This part takes the piston's force out through the slot of a 25 mm bore cylinder. Origin: bore axis, piston's middle, slot side down.

The slot is 4.5 mm wide, from 18.6 to 20.6 mm down. Further in it is at least 4.7 mm wide, and it opens into the bore as a 90 degree vee whose sides would meet 16.7 mm down. Inside it a sealing band 10.5 mm wide at its lips, 5.2 mm at its back and 4.4 mm high must pass through, raised so that its back is 10.2 mm down; between the guides it arches up to 1.7 mm further inward. Outside, a 10 x 0.15 mm strip passes 23.6 mm down. Plastic guides that raise both sit at the two ends, each 27.2 mm long in 28 mm of room, on a flat 5 mm down with 3 mm pegs at x = ±8.3, 18 mm from each end. End pieces with 6.95 x 4 mm pilots are drawn together by an M4 rod on the axis. The output is a sleeve with a 6.95 mm pilot and M5 screw, pointing left, 31 mm down. A cover over the output leaves 14.4 mm of width, and the inner face of its roof is 36 mm down. An 8 x 5 x 4 mm magnet goes on the right, 2 mm up.

Peak force is 600 N, both ways at every stroke, applied 20 mm left of centre. 3,000 a year.

Body, neck, output head and both passages can share one section, so I extrude it, saw it to 100 mm and mill away the lower part over 28 mm at each end for the guides. That leaves a neck 44 mm long.

The neck is 4 mm thick, 0.25 mm clear of the slot on each side, and 0.15 mm at the slot's outer edge, where the head's root radius begins. The off-centre force twists it with 600 N x 20 mm = 12 N m, which gives 3 x 12,000 / (44 x 4²), about 51 MPa in shear. It reverses at every stroke, so I choose 6061-T6 and give the roots 1.5 mm radii. 6061-T6 bears some 97 MPa in reversed bending over 5 x 10⁸ cycles, so about 0.58 x 97 = 56 MPa in shear. A 3.6 mm neck would have more room in the slot, but at 3 x 12,000 / (44 x 3.6²), about 63 MPa, it would be 7 MPa over, so this one has 4 mm. The roots' notch effect comes on top, so an endurance test has to confirm it.

The tunnel is 11.6 mm wide and the strip's passage 10.8 mm, clear of what runs in them. The head is 14 mm wide and tapped M5, with a 7 mm seat for the sleeve's pilot. Matching 7 mm seats at the ends locate the end pieces, so the rod clamps metal on metal. The magnet is glued in a side pocket. Anodising finishes it.

The part in build123d (millimetres):

```python
"""Piston body."""

from math import radians, tan
from build123d import *

MID_Y = 2  # the magnet's middle lies this far above the bore's axis
SEAT_APEX_Y = -16.7  # the band's seat is a 90 degree vee that runs out into the bore
BODY_D, BODY_L, NECK_L, NECK_W = 24, 100, 44, 4  # the neck fills the 4.5 slot as far as it safely can, for the twist that reverses in it
NECK_R, STRIP_WAY_R = 1.5, 0.6  # the thrust reverses through these roots at every stroke
BODY_FLAT_Y, BODY_APEX_Y = -5, SEAT_APEX_Y + 0.8  # beyond the neck the body is milled flat for the band guides
ROD_HOLE = 5
VOID_R, VOID_W, VOID_ARC = 7.4, 4.2, (65, 100)
TUNNEL_W, TUNNEL_FOOT_W, TUNNEL_Y, TUNNEL_FLANK_Y = 11.6, 6, -10.6, -6.2  # clears the band all round
TUNNEL_CROWN_Y, TUNNEL_TOP_Y = -4.6, -3.4  # between the guides the band arches 1.7 further inward
DRIVER_HEAD_W, DRIVER_HEAD_Y = 14, (-21.6, -36)
STRIP_WAY_W, STRIP_WAY_Y = 10.8, (-23.2, -26.3)  # clears the strip all round
MAGNET_L = 8
MAGNET_W = 5
MAGNET_X = 6.7
MAGNET_PLAY = 0.1
PILOT_SEAT_D = 7
PILOT_SEAT_L = 5
GUIDE_L = (BODY_L - NECK_L) / 2
PEG_D = 3
PEG_HOLE_L = 3.3
PEG_X = 8.3
PEG_Z = 10
COUPLING_Y = -31
COUPLING_THREAD = 5
SLEEVE_SEAT_D = 7
SLEEVE_SEAT_DEEP = 2.6
HANG = (Align.CENTER, Align.CENTER, Align.MAX)
DRILL_POINT = 140


def outline(corners, mode=Mode.ADD):
    """A polygon through (x, y) or (x, y, corner radius), in the open sketch."""
    with BuildSketch(mode=Mode.PRIVATE) as shape:
        with BuildLine():
            Polyline([c[:2] for c in corners], close=True)
        make_face()
        for x, y, radius in (c for c in corners if len(c) > 2):
            fillet(shape.vertices().sort_by_distance((x, y, 0))[0], radius)
    face = shape.sketch.face()
    add(face if face.normal_at().Z > 0 else -face, mode=mode)


def both_sides(half):
    """The corners of an outline that is symmetric about x = 0, from those on the right."""
    return half + [(-x, *rest) for x, *rest in reversed(half)]


def facing(at, out):
    """The place of a hole or screw whose mouth at `at` looks along `out`."""
    return Plane(at, z_dir=out).location


def drill(d, depth, point=True):
    """A drilled hole down from each current location."""
    Cylinder(d / 2, depth, align=HANG, mode=Mode.SUBTRACT)
    if point:
        with Locations((0, 0, -depth)):
            Cone(0, d / 2, d / 2 / tan(radians(DRILL_POINT / 2)), align=HANG, mode=Mode.SUBTRACT)


def piston_body_section():
    with BuildSketch() as section:
        Circle(BODY_D / 2)
        outline(both_sides([(BODY_D / 4, BODY_APEX_Y + BODY_D / 4), (NECK_W / 2, BODY_APEX_Y + NECK_W / 2, NECK_R), (NECK_W / 2, DRIVER_HEAD_Y[0], NECK_R),
                            (DRIVER_HEAD_W / 2, DRIVER_HEAD_Y[0], 0.6), (DRIVER_HEAD_W / 2, DRIVER_HEAD_Y[1], 0.8)]))
        Circle(ROD_HOLE / 2, mode=Mode.SUBTRACT)
        with BuildLine(mode=Mode.PRIVATE) as void:
            CenterArc((0, 0), VOID_R, *VOID_ARC)
        SlotArc(void.edge(), VOID_W, mode=Mode.SUBTRACT)
        half, foot = TUNNEL_W / 2, TUNNEL_FOOT_W / 2
        outline(both_sides([(1, TUNNEL_CROWN_Y, 2), (half - 2, TUNNEL_TOP_Y, 1), (half, TUNNEL_TOP_Y, 0.4), (half, TUNNEL_FLANK_Y, 0.5),
                            (foot, TUNNEL_FLANK_Y + foot - half, 1), (foot, TUNNEL_Y, 0.5)]), Mode.SUBTRACT)
        outline(both_sides([(STRIP_WAY_W / 2, STRIP_WAY_Y[0], STRIP_WAY_R), (STRIP_WAY_W / 2, STRIP_WAY_Y[1], 0.4)]), Mode.SUBTRACT)
    return section.sketch


def magnet_pocket():
    width = MAGNET_W + MAGNET_PLAY
    with BuildSketch(Plane.YZ.offset(MAGNET_X)) as pocket:
        with Locations((MID_Y, 0)):
            SlotCenterToCenter(MAGNET_L, width, rotation=90)
    return pocket.sketch


PEG_SPOTS = [(i * PEG_X, BODY_FLAT_Y, way * (NECK_L / 2 + PEG_Z)) for way in (1, -1) for i in (-1, 1)]

with BuildPart() as body:
    extrude(piston_body_section(), BODY_L / 2, both=True)
    for way in (1, -1):
        with Locations((0, BODY_FLAT_Y, way * (NECK_L + GUIDE_L) / 2)):
            Box(BODY_D, BODY_FLAT_Y - DRIVER_HEAD_Y[1], GUIDE_L, align=(Align.CENTER, Align.MAX, Align.CENTER), mode=Mode.SUBTRACT)
        with Locations(facing((0, 0, way * BODY_L / 2), (0, 0, way))):
            drill(PILOT_SEAT_D - 0.2, PILOT_SEAT_L, point=False)
            drill(PILOT_SEAT_D, PILOT_SEAT_L - 0.5, point=False)
    with Locations([facing(spot, (0, -1, 0)) for spot in PEG_SPOTS]):
        drill(PEG_D, PEG_HOLE_L)
    with Locations(facing((-DRIVER_HEAD_W / 2, COUPLING_Y, 0), (-1, 0, 0))):
        drill(COUPLING_THREAD, DRIVER_HEAD_W, point=False)
        drill(SLEEVE_SEAT_D, SLEEVE_SEAT_DEEP, point=False)
    extrude(magnet_pocket(), BODY_D / 2, mode=Mode.SUBTRACT)

result = body.part
```
